The hub joins a rubber tyre to a small gearmotor in a 350 g classroom robot.
- Datum: the wheel's middle plane, z outward.
- Shaft: 3 mm, with a flat that leaves 2.5 mm. The flat runs from z −9.5 to the shaft's end at −1.5. The motor's face is at z −11.5.
- Tyre: 37.1 mm inside diameter and 13.4 mm between its side walls when free; beads of 29 mm diameter. Five half-round grooves of 1.6 mm diameter inside it take the drive.
- Torque up to 0.033 N m either way, 730 rpm, 2 N of weight on the wheel.
- The wheel must stay on the shaft with no other part holding it, and must not wobble.
- Dusty indoor floors. 800 a year.

ABS is stiff and moulds accurately, which a press fit on a 3 mm shaft needs. At 800 a year a small two-part mould is worth having. The hub is a drum open toward the motor, so one core forms bore, boss and ribs, with 0.6° draft on all but the bore, which is straight to fit the shaft.

The drum is 37.4 mm across, and 37.7 at its open end, slightly more than the free tyre, which therefore grips. Five keys fill the tyre's grooves, and a raised ring centres the outer bead. Walls are about 1.5 mm, and six ribs stiffen the web.

The boss reaches past the drum to z −9.5, so the D-bore bears on at least 7 of the flat's 8 mm, behind its lead-in. At 0.033 N m the flat bears 0.033/0.00075 = 44 N on 7.8 mm², about 6 MPa on average, low for ABS.

The round part of the bore has 0.1 mm play. Two crush ribs in its last 3.5 mm bite 0.15 mm and press the shaft against the flat. They engage only after the flat has entered and set the angle.

The part in CadQuery (millimetres):

```python
"""Wheel hub. Origin in the middle of the wheel, z outward."""

from math import cos, radians, sin, sqrt, tan
import cadquery as cq

DRAFT, ROOT_R = 0.6, 0.5
BAY_X = 33.5
WHEEL_D, WHEEL_W, TRACK = 43, 19, 90
TYRE_WALL = 2.8
BEAD_D = 29
DRUM_D, DRUM_W = WHEEL_D - 2 * TYRE_WALL, WHEEL_W - 2 * TYRE_WALL
HUB_WALL, HUB_RING_H, HUB_BOSS_D, HUB_EYE_D = 1.5, 2, 6.2, 2.2
HUB_RIBS, HUB_RIB_T, HUB_RIB_H = 6, 1, 4.5
HUB_PLAY, CRUSH_D, CRUSH_L, CRUSH_BITE, CRUSH_ANGLES = 0.1, 0.6, 3.5, 0.15, (225, 315)
TYRE_KEYS = 5
KEY_D = 1.6
SHAFT_D = 3
SHAFT_FLAT = 2.5
SHAFT_L = 10


def d_section(z, play=0):
    """The gearmotor's 3 mm D-shaft, with so much play on its round part."""
    r, flat = (SHAFT_D + play) / 2, SHAFT_FLAT - SHAFT_D / 2
    x = sqrt(r**2 - flat**2)
    return cq.Workplane("XY", origin=(0, 0, z)).moveTo(-x, flat).threePointArc((0, -r), (x, flat)).close()


face, web, lean = DRUM_W / 2, DRUM_W / 2 - HUB_WALL, DRUM_W * tan(radians(DRAFT))
drum, ring, boss = DRUM_D / 2, BEAD_D / 2, HUB_BOSS_D / 2
shaft_end = BAY_X + SHAFT_L - TRACK / 2
bore = d_section(-WHEEL_W / 2, HUB_PLAY).extrude(shaft_end + WHEEL_W / 2)

section = (
    cq.Sketch()
    .polygon([
        (0, -WHEEL_W / 2), (boss - lean, -WHEEL_W / 2), (boss, web), (drum - HUB_WALL - lean, web), (drum - HUB_WALL, -face), (drum + lean, -face),
        (drum, face - 0.5), (drum - 0.5, face), (ring, face), (ring - 0.1, face + HUB_RING_H), (ring - 1.2, face + HUB_RING_H), (ring - HUB_WALL - 0.3, face),
        (boss + 0.6, face), (boss, face + HUB_RING_H / 2), (0, face + HUB_RING_H / 2), (0, -WHEEL_W / 2),
    ])
    .vertices(
        cq.selectors.BoxSelector((0, web - 0.01, -1), (drum, web + 0.01, 1))
        + cq.selectors.BoxSelector((0, face - 0.01, -1), (ring - 0.5, face + 0.01, 1))
    )
    .fillet(ROOT_R)
)
hub = cq.Workplane("XZ").placeSketch(section).revolve(360, (0, 0, 0), (0, 1, 0))

ribs = (
    cq.Workplane("XY", origin=(0, 0, web))
    .polarArray(drum / 2 + 0.6, 0, 360, HUB_RIBS)
    .rect(drum - boss, HUB_RIB_T)
    .extrude(-HUB_RIB_H, taper=DRAFT)
)
# The upright rib corners lead the fillet on along the web
hub = (
    hub.union(ribs)
    .edges(cq.selectors.BoxSelector((-drum, -drum, web - HUB_RIB_H + 0.5), (drum, drum, web - ROOT_R - 0.2)))
    .fillet(ROOT_R - 0.1)
)

# Keys that drive the tyre
key = cq.Solid.makeCone(KEY_D / 2, KEY_D / 2 - lean, DRUM_W - 1)
keys = (
    cq.Workplane("XY", origin=(0, 0, -face))
    .polarArray(drum, 90, 360, TYRE_KEYS)
    .eachpoint(lambda loc: key.moved(loc), True)
)
hub = hub.union(keys)

# D-bore up to a shoulder, with a lead-in; once the flat has entered, two crush ribs press the shaft against it
crush_r = (SHAFT_D + CRUSH_D) / 2 - CRUSH_BITE
crush_ribs = (
    cq.Workplane("XY", origin=(0, 0, shaft_end))
    .pushPoints([(crush_r * cos(radians(angle)), crush_r * sin(radians(angle))) for angle in CRUSH_ANGLES])
    .circle(CRUSH_D / 2)
    .extrude(-CRUSH_L)
)
lead_in = cq.Solid.makeCone(SHAFT_D / 2 + 0.4, SHAFT_D / 2 - 0.6, 1, cq.Vector(0, 0, -WHEEL_W / 2))
eye = cq.Solid.makeCone(HUB_EYE_D / 2 - 0.2, HUB_EYE_D / 2 + 0.1, WHEEL_W / 2 - shaft_end, cq.Vector(0, 0, shaft_end))

result = hub.cut(bore).union(crush_ribs).cut(lead_in).cut(eye)
```
